A fire nozzle changes from jet to fog by a sleeve that slides 25 mm along its 80 mm barrel. Measured back from the sleeve's front edge, the barrel's tip lies at 5 mm in fog and at 30 in jet. The sleeve runs on two 9.5 mm wide PTFE bands, whose rear edges lie 103 and 16 mm behind the tip, and over an O-ring between them, which stands 81 mm across in its groove. In fog it must leave a cone of 130 degrees free from the tip. A rubber bumper, with a bore 105.6 mm across and 76 long, stretches over its front; an inner bead, 7 wide, lies 7 to 14 mm from the front edge. A drive lug stands on a flat 51 mm from the axis, with two M5 screws 12 mm apart, 96 mm behind the front edge. The drive pulls with 1,500 N, 92 mm off the axis. Outdoors and wet; 150 a year.

Sliding on PTFE in the wet asks for a hard, smooth bore in a light part, so the sleeve is turned from 6061 tube and hard anodised. The bore is cut to 80.04 mm to leave room for the coating.

Its length is set by the jet position. There the rear band starts 133 mm behind the front edge, so the sleeve is 135 mm long and still reaches over it. The cone of its rear mouth takes 2.5 mm of that, so the band's last 0.5 mm does not bear there; the other 9 mm do. The rear mouth opens to 81.9 mm over 2.5 mm, so the O-ring enters without being cut. At the front the bore flares at 65 degrees a side over the last 5 mm, which begins at the barrel's tip in fog.

The bumper's seat is 108 mm across, so the rubber stays stretched, and a groove 1 mm deep holds its bead. A shoulder behind it stops the bumper sliding back.

The drive's offset pull loads each band with 1,500 x 92 / 87 = 1.6 kN, about 2 MPa. The M5 holes are blind, so the bore stays whole.

The part in CadQuery (millimetres):

```python
"""Pattern sleeve. z runs forward along the jet: the front edge is at z = 490, and the barrel's tip at 475, as drawn between fog and jet. The lug's flat faces +x."""

import math
import cadquery as cq

PITCH = {2.5: 0.45, 3: 0.5, 4: 0.7, 5: 0.8, 6: 1, 8: 1.25, 10: 1.5, 12: 1.75, 16: 2}
EASE = 0.5  # lead-in chamfers
LEAD_IN, LEAD_IN_ANGLE = 2.5, 20  # of a bore that an O-ring enters: its mouth is wider than the ring stands in its groove
ANODISED = 0.04  # what the hard coat adds to a diameter: wet fits allow for it, and threads, key seats, pin holes and bush seats are masked


def mouth_of(d, lead_in=LEAD_IN):
    return round(d + 2 * lead_in * math.tan(math.radians(LEAD_IN_ANGLE)), 2)


def steps(z, *lengths):
    """One side of a turned piece as (r, z), from z on: each length is (diameter, end) or (diameter, diameter at its end, end)."""
    line = []
    for *ds, end in lengths:
        line += [p for p in ((ds[0] / 2, z), (ds[-1] / 2, end)) if not line or p != line[-1]]
        z = end
    return line


def eased(outside, inside, by=EASE):
    """The closed section of a turned piece, with a chamfer on each square edge."""
    line = outside + inside[::-1]
    section = []
    for a, p, b in zip(line[-1:] + line, line, line[1:] + line[:1]):
        corner = cq.Vector(*p)
        u, v = corner - cq.Vector(*a), cq.Vector(*b) - corner
        if u.normalized().cross(v.normalized()).z > 0.99 and min(u.Length, v.Length) > 1.5 * by:
            section += [(round(q.x, 3), round(q.y, 3)) for q in (corner - u.normalized() * by, corner + v.normalized() * by)]
        else:
            section.append(p)
    return section


SLEEVE_RANGE = (-10, 15)
NOZZLE_D = 80
NOZZLE_TIP = 475
SLEEVE_D, SLEEVE_START, SLEEVE_END, BUMPER_SEAT, BUMPER_START = 92, 355, 490, 108, 414
SLEEVE_BORE, SLEEVE_STEP = NOZZLE_D + ANODISED, (88, 3)  # the step at its rear: diameter, length
BEAD, BEAD_DEEP = (476, 483), 1  # the bumper's bead lies in a groove
SLEEVE = eased(steps(SLEEVE_START, (SLEEVE_STEP[0], SLEEVE_START + SLEEVE_STEP[1]), (SLEEVE_D, 389), (104, 409), (113, BUMPER_START), (BUMPER_SEAT, BEAD[0]),
                     (BUMPER_SEAT - 2 * BEAD_DEEP, BEAD[1]), (BUMPER_SEAT, SLEEVE_END)),
               steps(SLEEVE_START, (mouth_of(SLEEVE_BORE), SLEEVE_BORE, SLEEVE_START + LEAD_IN), (SLEEVE_BORE, NOZZLE_TIP - SLEEVE_RANGE[0]),
                     (SLEEVE_BORE, NOZZLE_D + 21.4, SLEEVE_END)))  # drawn back, its flare opens 130 degrees from the tip
LUG_FLAT = 51


def tap_drill(size):
    return round(size - PITCH[size] + 0.001, 1) if size > 2.5 else size - PITCH[size]


def tapped(point, size, thread):
    """A blind tapped hole towards -x, drilled three pitches deeper than the thread."""
    r, core, depth = size / 2, tap_drill(size) / 2, thread + 3 * PITCH[size]
    tip = core * math.tan(math.radians(20))
    return (
        cq.Workplane("XY", origin=point)
        .polyline([(0, 0), (0, r), (-thread, r), (-thread, core), (-depth, core), (-depth - tip, 0)])
        .close()
        .revolve(360, (0, 0, 0), (1, 0, 0))
    )


sleeve = cq.Workplane("XZ").polyline(SLEEVE).close().revolve(360, (0, 0, 0), (0, 1, 0))
sleeve = sleeve.cut(cq.Workplane("XY", origin=(LUG_FLAT, 0, 380)).box(10, 50, 29, centered=(False, True, False)))
for y in (-6, 6):
    sleeve = sleeve.cut(tapped((LUG_FLAT, y, 394), 5, 6.8))

result = sleeve
```
